Needed: the driven half of a rubber-cushioned coupling between an engine and a gearbox, 1,500 a year. The datum is the flywheel's seat; distances toward the gearbox are positive.

- Gearbox shaft: 48.07 mm in diameter, from -10 mm to a shoulder at +52 mm, with a 14 × 9 × 50 key. An end plate and M12 bolt hold the part on.
- Rubber rollers: sixteen, 21 to 23 mm in diameter, on a 160 mm circle from 0 to +42 mm. Their common web is 2.5 mm thick with a 116 mm hole, and lies on the datum.
- Driving ring: eight 12 mm vanes, reaching in to 72 mm radius from a 91 mm wall; it ends at +40 mm.
- The gear case begins at +58 mm, and the flywheel's centre recess is 130 mm wide.
- Torque 432 N m, with pulses to three times that, at 2,333 rpm.
- It must not work loose on the shaft.

The bore is 48 mm, so the hub goes on hot with 0.07 mm of interference. That can stretch the iron by 0.07 / 48, or up to about 250 MPa, beside a keyway. Grey iron could crack there; ductile iron yields slightly instead. The star is sand cast, turned and broached.

Eight vanes, 12 mm wide at the root of the casting's draft, reach 88 mm radius and leave 3 mm to the driving wall. A peak load of 2 kN, 10 mm from the core, gives about 26 MPa. The 140 mm core stops 3 mm from the flywheel's seat, clear of the rubber web, and a 96 mm hub passes on through the web's hole.

The hub ends at -11 mm, 1 mm beyond the shaft, so the end plate clamps the hub and not the shaft. A 10 mm disc, 186 mm across, closes the gearbox end and keeps the rollers in.

CAD program (CadQuery, mm):

```python
"""Coupling star. The flywheel's seat is at z = -62, and z rises toward the gearbox."""

import cadquery as cq

BREAK = 0.6
DRAFT = 1.5
END_D = 48
KEYS = {END_D: (14, 9, 5.5, 3.8)}
STAR_ZS, STAR_HUB, STAR_D, VANES, VANE_W = (-73, -20, -10), 96, 186, 8, 12
ROLLER_R = 80
ROLLER_L = 42


def turned(*points):
    """A solid of revolution from (radius, z) corners."""
    return cq.Workplane("XZ").polyline(points).close().revolve(360, (0, 0), (0, 1))


def draw(outline, z0, z1):
    """A cast feature, whose draft narrows it from z0 to z1."""
    return cq.Workplane("XY", origin=(0, 0, z0)).placeSketch(outline).extrude(z1 - z0, taper=DRAFT)


def blend(part, z, reach, r):
    """Fillets the roots of what stands on the face at height z."""
    roots = cq.selectors.BoxSelector(
        (-reach, -reach, z - 0.1), (reach, reach, z + 0.1), boundingbox=True
    )
    return part.edges(roots).fillet(r)


def keyed_bore(d, z0, z1):
    r = d / 2
    bore = turned((0, z0), (r + BREAK, z0), (r, z0 + BREAK), (r, z1 - BREAK), (r + BREAK, z1), (0, z1))
    depth = r + KEYS[d][3]
    keyway = (
        cq.Workplane("XY", origin=(0, depth / 2, z0))
        .rect(KEYS[d][0], depth)
        .extrude(z1 - z0)
    )
    return bore.union(keyway)


def coupling_star_casting():
    front, web, back = STAR_ZS
    r0, r1 = 40, ROLLER_R + 8
    star = (
        cq.Sketch()
        .circle(ROLLER_R - 10)
        .parray((r0 + r1) / 2, 0, 360, VANES)
        .rect(r1 - r0, VANE_W)
        .reset()
        .clean()
        .vertices()
        .fillet(3)
        .reset()
    )
    hub = cq.Sketch().circle(STAR_HUB / 2)
    casting = (
        cq.Workplane("XY", origin=(0, 0, web))
        .circle(STAR_D / 2)
        .extrude(back - web)
        .union(draw(star, web, web - ROLLER_L + 3))
        .union(draw(hub, web - ROLLER_L + 3, front))
    )
    casting = blend(casting, web - ROLLER_L + 3, STAR_HUB / 2 + 2, 3)
    return blend(casting, web, r1 + 2, 2)


result = coupling_star_casting().cut(keyed_bore(END_D, STAR_ZS[0], STAR_ZS[2]))
```
